A carriage inside a suction box is drawn along by two toothed belts, and this shaft carries the two return pulleys and keeps them in step. Measured from the middle of the box, the side plates' inner faces are at ±380 mm. Each has an 8 mm deep seat for a 12 x 28 x 8 mm ball bearing, and a 1 mm wave washer lies behind the right-hand bearing. The pulleys have an 18 mm bore and a set screw; each fills the length from 295 to 325 mm, with its belt centred at 315. Set belt tension pulls each pulley sideways with 250 N, and a stalled drive with 500 N. Between the pulleys a 30 mm diameter is free. The bearings accept about 0.17° of tilt while turning. We need 30 a year, for dry clean-room use.

Tilt at the bearings decides this shaft, not strength. At 500 N the bending moment under a pulley is 500 x 69 = 34.5 N m, only 60 MPa in an 18 mm section.

An 18 mm shaft all the way across would tilt about 0.33° at 250 N. I thicken it to 25 mm between the pulleys, which brings the tilt down to 0.12°. A stall doubles that to 0.25°, over the limit, but the shaft is then standing still. The thick part is 588 mm long, 2 mm less than the space between the hubs, so both pulleys slide on from the ends.

It is turned from C45 bright bar and blackened. The 12 mm journals are 8 mm long, with a light press fit and chamfered ends. Beside each, a 16 mm collar 2 mm long touches only the bearing's inner ring; the full 18 mm would reach past it. The shoulders are 759 mm apart, which leaves 1 mm for the washer.

The part in CadQuery (millimetres):

```python
"""Idler shaft. Thicker between the pulleys: 250 N on each tilts it by 0.12 degrees in its bearings.

Drawn about its own middle, with z to the right; fitted, that lies 0.5 mm left of the box's middle, as the washer is at the right.
"""

import cadquery as cq

JOURNAL_FIT = 0.01
END_FLOAT = 1
BEARING_6001 = (12, 28, 8)
BOX_W = 790
SIDE_T = 15
BOX_IN = BOX_W - 2 * SIDE_T
SHAFT_D = 18
IDLER_D = 25
IDLER_L = 588


def journalled(d, length, journal, journal_l, collar=0):
    """A shaft about its middle, with a chamfered journal at each end; a collar keeps a thick shaft off the outer ring."""
    end, neck = length / 2 + journal_l, journal / 2 + 2
    shoulder = [(d / 2, length / 2 - collar), (neck, length / 2 - collar), (neck, length / 2)] if collar else [(d / 2, length / 2)]
    half = [*shoulder, (journal / 2, length / 2), (journal / 2, end - 0.5), (journal / 2 - 0.5, end), (0, end)]
    outline = [(r, -z) for r, z in half[::-1]] + half
    return cq.Workplane("XZ").polyline(outline).close().revolve(360, (0, 0, 0), (0, 1, 0))


shaft = journalled(SHAFT_D, BOX_IN - END_FLOAT, BEARING_6001[0] + JOURNAL_FIT, BEARING_6001[2], 2)
result = shaft.union(cq.Workplane("XY").cylinder(IDLER_L, IDLER_D / 2))
```
